A small gear motor rolls a robot's claw through one pair of spur gears. This is the driving gear. Lengths are from the motor's face.

- Motor: 3 N m at 20 rpm; shaft 6 mm, 18 mm long, with a 2 mm wide key. Its nose ends at 2 mm.
- Driven gear: module 1, 38 teeth, 20 degree pressure angle, from 6 to 13 mm; axis 30 mm away.
- Support: a fixed bronze bush with a 10 mm bore, from 13 to 17 mm, its flange toward the gear. The bush, not the motor's shaft, should take the tooth force at that end.
- The claw is knocked about and often reversed; greased, in a closed case.
- 100 a year.

Centres of 30 mm and 38 teeth of module 1 leave 22 teeth for this gear. The tooth force is 3 / 0.011 = 273 N. Over a 6.9 mm face that bends the tooth roots at about 120 MPa, which 42CrMo4 bears with a wide margin for knocks.

Teeth and journal are one piece: turned from bar, then hobbed. The 9.94 mm hub is far below the root diameter, so the hob runs out freely at both ends. The hub starts 0.2 mm off the motor's nose and passes through the bush, where it takes most of the side load off the slim motor shaft. The teeth stop 0.1 mm short of the bush's flange.

The keyway runs the full length, so it can be broached in one pass. Over the key about 1 mm of wall is left. That is the thinnest place, and another reason for steel.

CAD program (build123d, mm):

```python
"""Roll pinion. The motor's face is z = 79, and its shaft points toward +z."""

import math
from types import SimpleNamespace as Sizes
from build123d import *

RIGHT = (1, 0, 0)
FORE = (0, 1, 0)
UP = (0, 0, 1)
SIDES = (1, -1)
SLIP = 0.06
LEAD = 0.4
KEYWAY = {6: (2, 1), 8: (2, 1), 10: (3, 1.4), 12: (4, 1.8), 25: (8, 2.7)}  # DIN 6885, at 25 the low form: width, and depth in the hub
BACKLASH, PRESSURE_ANGLE = 0.12, 20
CLAW_MOTOR = Sizes(d=22, long=62, boss=12, pcd=18, screw=2, shaft=6, out=18, torque=3, rpm=20)
ROLL_MODULE = 1
ROLL_TEETH = (38, 22)
GEAR_CASE_END = 100
ROLL_BEARINGS = (50, 93)
ROLL_GEAR = (85, 92)
ROLL_MOTOR_Z = 79
CLAW_BUSH, PINION_END = (10, 12, 3, 1), ROLL_GEAR[1] - 0.1  # bore, outside, length, flange


def polar(r, angle, about=(0, 0)):
    return about[0] + r * math.cos(math.radians(angle)), about[1] + r * math.sin(math.radians(angle))


def at(point, way=UP, x=None):
    """A place whose z axis points the given way."""
    return Plane(point, x_dir=x or (FORE if abs(Vector(way).X) > 0.999 else Vector(way).cross(Vector(RIGHT)).cross(Vector(way))), z_dir=way).location


def block(xs, ys, zs, r=0, axis=Axis.Z, mode=Mode.ADD):
    """A box between two x, two y and two z, its edges along the axis rounded."""
    with BuildPart(mode=Mode.PRIVATE) as box:
        with Locations(tuple(sum(v) / 2 for v in (xs, ys, zs))):
            Box(*(abs(v[1] - v[0]) for v in (xs, ys, zs)))
        if r:
            fillet(box.edges().filter_by(axis), r)
    add(box.part, mode=mode)


def boss(points, way, d, length, mode=Mode.ADD):
    with Locations(*(at(p, way) for p in points)):
        Cylinder(d / 2, length, align=(Align.CENTER, Align.CENTER, Align.MIN), mode=mode)


def drill(points, way, d, depth):
    boss(points, way, d, depth, Mode.SUBTRACT)


def broken(profile):
    """(diameter, z) or (diameter, z, chamfer) corners as plain (radius, z) corners."""
    corners, out = [Vector(p[0] / 2, p[1]) for p in profile], []
    for k, (p, here) in enumerate(zip(profile, corners)):
        cut = [here + (other - here).normalized() * p[2] for other in (corners[k - 1], corners[(k + 1) % len(corners)])] if len(p) > 2 else [here]
        out += [(c.X, c.Y) for c in cut]
    return out


def turned(*profile, place=Location(), mode=Mode.ADD):
    """Revolves a half section about z."""
    with BuildSketch(Plane.XZ, mode=Mode.PRIVATE) as section:
        Polygon(*broken(profile), align=None)
    add(Solid.revolve(section.sketch.face(), 360, Axis.Z).moved(place), mode=mode)


def gear_face(module, teeth, backlash=BACKLASH, rise=0):
    """Involute teeth, the first on +x; rise is how far the cutter stands off its full depth."""
    pitch, angle = module * teeth / 2, math.radians(PRESSURE_ANGLE)
    base, root, tip = pitch * math.cos(angle), pitch - 1.25 * module + rise, pitch + module
    involute, thick = lambda a: math.tan(a) - a, math.pi * module / 2 + 2 * rise * math.tan(angle) - backlash
    half = lambda r: math.degrees(thick / (2 * pitch) + involute(angle) - involute(math.acos(min(1, base / r))))
    with BuildSketch(mode=Mode.PRIVATE) as face:
        with BuildLine():
            for k in range(teeth):
                flank = lambda r, side, tooth=k: polar(r, 360 * tooth / teeth + side * half(r))
                for side in SIDES:
                    Spline(*(flank(root + (tip - root) * step / 5, side) for step in range(6)))
                RadiusArc(flank(tip, 1), flank(tip, -1), tip)
                Line(flank(root, 1), flank(root, -1, k + 1))
        make_face()
    return face.sketch.face()


def keyway(d, z0, z1):
    """In a hub's bore, toward +x."""
    block((0, d / 2 + KEYWAY[d][1]), span(0, KEYWAY[d][0]), (z0, z1), mode=Mode.SUBTRACT)


def span(middle, size):
    return middle - size / 2, middle + size / 2


def pinion_hub():
    """It lies between the motor's nose and a bush in the gear case, which takes the tooth force off the motor's shaft."""
    start, end, journal = ROLL_MOTOR_Z + 2.2, ROLL_BEARINGS[1] + CLAW_BUSH[2] + 0.5, CLAW_BUSH[0] - SLIP
    return [(CLAW_MOTOR.shaft, start), (journal, start, 0.3), (journal, end, LEAD), (CLAW_MOTOR.shaft, end)]


with BuildPart() as pinion:
    with BuildSketch(Plane.XY.offset(ROLL_GEAR[0])):
        add(gear_face(ROLL_MODULE, ROLL_TEETH[1], backlash=0.08))
    extrude(amount=PINION_END - ROLL_GEAR[0])
    turned(*pinion_hub())
    drill([(0, 0, ROLL_MOTOR_Z)], UP, CLAW_MOTOR.shaft, 20)
    keyway(CLAW_MOTOR.shaft, ROLL_MOTOR_Z, GEAR_CASE_END)

result = pinion.part
```
